The beam that lifts the parent roll of a film slitter is a welded frame of two tubes, and at both ends it must be joined to the 80 mm seat of a trunnion on which it swings, and which is welded in a 12 mm bevel at its inner end, so 60 joints are made a year. From the trunnion's axis, the tubes, 120 mm front to back and 80 mm high with 15 mm corner radii, are centred 31.5 mm behind and 130 mm above and below, and two webs 8 mm thick stand between them, centred 34 and 72 mm behind. A lift cylinder's 30 kN on a 230 mm lever twists the trunnion with 6.9 kN·m and, acting 97.5 mm outside its bearing, bends it with 2.9 kN·m; a bearing flange 130 mm across, which guides the beam endwise, lies 30.5 mm beyond the tubes' ends.

Twist and bending both have to get from a round trunnion into two tubes 260 mm apart, and a single thick plate across the beam's end does this. It is 170 × 350 × 30 mm, in S355.

Round the 80 mm hole the twist passes through the weld, which is 12 mm deep, and gives a shear of 2 × 6.9×10⁶ / (π × 80² × 12) = 57 N/mm². The bending passes through the same weld and gives up to 4 × 2.9×10⁶ / (π × 80² × 12) = 48 N/mm² at right angles to that, together √(57² + 48²) = 75 N/mm². The bending reaches the tubes as a push and a pull of 2.9 / 0.26 = 11 kN. With 90 mm from the hole's edge to a tube's middle, the plate sees 11 000 × 90 / (170 × 30² / 6) = 39 N/mm².

At 30 mm thick it also leaves 0.5 mm of end play to the bearing's flange. Its front edge lies 72 mm from the axis, so that it covers the whole of that flange, whose radius is 65.

Above, below and behind, the plate stands 5 to 6.5 mm proud of the tubes, as a ledge for the welds. It is plasma cut from 35 mm plate and milled to 30 mm, since rolled plate can be 1 mm too thick and would use up the end play. The hole is then bored to fit the trunnion, and the plate is painted after welding, but its outer face is masked to a radius of 70 mm, because the bearing's flange runs on it.

CAD program (OpenSCAD, mm):

```openscad
// Swing end plate.

$fn = 96;

SWING_END_T = 30;
TRUNNION_SEAT = 80;
CHORD = [120, 80];
CHORD_FACE = 27;

eps = 0.01;

module drill(d, z) {
    translate([0, 0, z[0] - eps])
        cylinder(d = d, h = z[1] - z[0] + 2 * eps);
}

module plate(w, h, t, r, about = [0, 0]) {
    translate(about)
        linear_extrude(t)
            offset(r)
                square([w - 2 * r, h - 2 * r], center = true);
}

difference() {
    plate(170, 350, SWING_END_T, 15, about = [CHORD_FACE - CHORD[0] + 80, 0]);
    drill(TRUNNION_SEAT, [0, SWING_END_T]);
}
```
